In 12 of a stator's 36 slots the two coil layers belong to different phases of a 200 V winding. Something has to keep them apart.

- The stack is 140 mm long. Slot liners, 0.25 mm thick, stand 3 mm out at each end.
- The layers leave a gap from 61.45 to 62.15 mm radius.
- Inside its liner the slot is 5.6 mm wide there and narrows toward the bore.
- Wires must not creep past the edges while coils are drawn in.
- Outside the stack, a ring of insulation between the end turns starts 3.2 mm from the stack's face, at 61.85 mm radius. The two must overlap.
- Class F temperature; varnished in place.
- 36,000 a year.

A flat strip would leave a path for wires round its edges. This one is a channel instead: its back lies between the layers, and its legs run 4 mm down the liner toward the bore, on both sides of the inner coil.

It is cut from 0.25 mm class F polyester laminate and folded hot, which needs only simple tooling. The back fills 61.5 to 61.75 mm radius, inside the 0.7 mm gap, and leaves space for the end-turn ring just outside it. The length is 151 mm, so 5.5 mm stands out at each end and laps that ring by 2.3 mm. The legs follow the slot's taper, and the folds have an inner radius of 0.5 mm.

The model, in FreeCAD:

```python
"""Slot separator. It parts the two layers where they belong to different phases, and runs on under the rings of insulation between the end turns.

The origin lies on the stator's axis, midway along the stack. The axis is z, and the slot lies along +x.
"""

from math import cos, radians, tan
import FreeCAD as App
import Part
from FreeCAD import Vector

SLOTS = 36
STACK_L = 140
TOOTH_W = 4.7
LINER_T = 0.25
WEDGE_LAP, FOLD_R = 4, 0.5  # the legs lap the liner by the first; the second is the folds' inner radius
SEPARATOR_R = 61.75
SEPARATOR_OUT = 5.5
HALF_SLOT = radians(180 / SLOTS)


def slot_half_width(radius, inset=0):
    """The teeth have parallel flanks, so a slot widens outward."""
    return radius * tan(HALF_SLOT) - (TOOTH_W / 2 + inset) / cos(HALF_SLOT)


def slot_channel(back, way, half_length):
    """A folded strip inside the liner: its back lies at that radius, and its legs point outward (way 1) or inward (-1)."""
    sides = []
    for k in range(2):
        floor, tip = back + way * k * LINER_T, back + way * (WEDGE_LAP + k)
        points = [Vector(r, sign * way * slot_half_width(r, (k + 1) * LINER_T), -half_length)
                  for r, sign in ((floor, -1), (tip, -1), (tip, 1), (floor, 1))]
        side = Part.Face(Part.makePolygon(points + points[:1])).extrude(Vector(0, 0, 2 * half_length))
        folds = [e for e in side.Edges
                 if abs(e.CenterOfMass.x - floor) < 0.01 and abs(e.CenterOfMass.z) < 0.01]
        sides.append(side.makeFillet(FOLD_R + (1 - k) * LINER_T, folds))
    outer, inner = sides
    return outer.cut(inner)


separator = slot_channel(SEPARATOR_R, -1, STACK_L / 2 + SEPARATOR_OUT)

result = separator
Part.show(result)
```
